- Seals a moulded cover to a motor's machined rear face, to IP65.
- Positions in mm from the motor's axis; each repeats every 90°.
- Both parts share a cross-shaped outline: 80 mm across flats, 52 mm wide arms, 4 mm outer and 8 mm inner corner radii.
- The cover's rim is 2 mm thick and may be slightly warped. Over the middle 26 mm of one flat, a hump carries it 2.3 mm out past the outline, and its inner face lies only 1.5 mm inside the outline.
- Screws at (35, -21) pull the cover down. Round them, rigid collars of 5.4 mm diameter bottom on the motor and fix the gap at 1.0 mm.
- Other screws' heads, 7 mm across, stand at (35.5, 21.5) in open pockets of the rim. The pockets begin 4 mm inward of the screw, in x and in y, and stay outside the seal.
- The cover is opened to change a lead.
- Needed: 60,000 a year.

The collars fix the gap at 1.0 mm, so the seal must be thick and soft enough to fill it everywhere, even under a warped rim. Closed-cell silicone sponge, 1.5 mm thick, is squeezed by 0.5 mm, a third of its thickness. That takes little screw force, and the cells don't soak up water.

The shape is flat, so a steel-rule die cuts it from sheet in one stroke.

The outside follows the shared outline. The strip is 3.2 mm wide at the flats, 1.2 more than the rim, with all the spare width on the inside. Where the gasket lies a little outward, the 2 mm rim still lands fully on it; where it lies inward, the rim's outer edge overhangs it by as much. At the hump the rim bears on 1.5 mm of the strip. It steps inward round the four open pockets and keeps the same 3.2 mm there, which leaves the screw heads outside the seal. Holes of 5.5 mm fit over the collars with 0.1 mm of play, so the collars also hold the gasket in place while the cover goes on.

The part in FreeCAD (millimetres):

```python
"""Cover gasket."""

import math
import FreeCAD as App
import Part
from FreeCAD import Vector

SQUARE = 80
LOBE = 26  # half the width of a flat
LOBE_R, HOLLOW_R = 4, 8
TIE_AT = (35.5, 21.5)  # M4 screws whose heads stand in the open pockets, in a pinwheel
COVER_SCREW_AT = (35, -21)  # M3 screws of the cover, in the other four lobes
M3_CLEAR = 3.4
GASKET_T = 1.5
STOP_D = 5.4
STOP_PLAY = 0.1
WALL = 2
NOTCH_W = 8


def polar(radius, degrees):
    return radius * math.cos(math.radians(degrees)), radius * math.sin(math.radians(degrees))


def turned(point, degrees):
    c, s = polar(1, degrees)
    return point[0] * c - point[1] * s, point[0] * s + point[1] * c


def pinwheel(point):
    return [turned(point, 90 * k) for k in range(4)]


COVER_SCREWS = pinwheel(COVER_SCREW_AT)


def rounded(points, radii):
    """The face of a polygon, with a radius for each corner (0 keeps it sharp)."""
    corners = [Vector(x, y, 0) for x, y in points]
    arcs = []
    for i, (p, r) in enumerate(zip(corners, radii)):
        u = (corners[i - 1] - p).normalize()
        v = (corners[(i + 1) % len(corners)] - p).normalize()
        half = u.getAngle(v) / 2
        reach = r / math.tan(half)
        middle = p + (u + v).normalize() * (r / math.sin(half) - r)
        arcs.append((p + u * reach, middle, p + v * reach))
    edges = []
    for i, (start, middle, end) in enumerate(arcs):
        edges.append(Part.LineSegment(arcs[i - 1][2], start).toShape())
        if radii[i] > 0:
            edges.append(Part.Arc(start, middle, end).toShape())
    return Part.Face(Part.Wire(edges))


def outline(grow=0.0):
    """The square with hollowed corners, which lets a key reach the motor's mounting screws."""
    side, flat = SQUARE / 2 + grow, LOBE + grow
    quarter = [(side, flat), (flat, flat), (flat, side)]
    points = [turned(p, 90 * k) for k in range(4) for p in quarter]
    return rounded(points, [LOBE_R + grow, HOLLOW_R - grow, LOBE_R + grow] * 4)


def notch(grow=0.0):
    """The pocket round the head of one M4 screw, open to both sides of its lobe."""
    x, y = (v - NOTCH_W / 2 - grow for v in TIE_AT)
    length, width = 14 + grow, 13 + grow
    points = [(x, y), (x + length, y), (x + length, y + width), (x, y + width)]
    return rounded(points, [NOTCH_W / 2 - 1 + grow, 0, 0, 0])


def cover_room(wall=WALL):
    """The opening inside a strip of the given width: it steps round the notches and the cover screws."""
    side, diagonal = SQUARE / 2 - wall, 2 * (LOBE + HOLLOW_R) - math.sqrt(2) * (HOLLOW_R + wall)
    notch_x, notch_y = (v - NOTCH_W / 2 - wall for v in TIE_AT)
    pillar_y, pillar_x = (abs(v) - M3_CLEAR / 2 - 0.5 - wall for v in COVER_SCREW_AT)
    quarter = [(side, notch_y), (notch_x, notch_y), (notch_x, diagonal - notch_x), (diagonal - pillar_y, pillar_y), (pillar_x, pillar_y), (pillar_x, side)]
    points = [turned(p, 90 * k) for k in range(4) for p in quarter]
    return rounded(points, [2] * len(points))


up = Vector(0, 0, GASKET_T)
gasket = outline().extrude(up)
gasket = gasket.cut(cover_room(3.2).extrude(up))
pocket = notch().extrude(up)
for k in range(4):
    gasket = gasket.cut(pocket.rotated(Vector(0, 0, 0), Vector(0, 0, 1), 90 * k))
for x, y in COVER_SCREWS:
    gasket = gasket.cut(Part.makeCylinder((STOP_D + STOP_PLAY) / 2, GASKET_T, Vector(x, y, 0)))

result = gasket.removeSplitter()
Part.show(result)
```
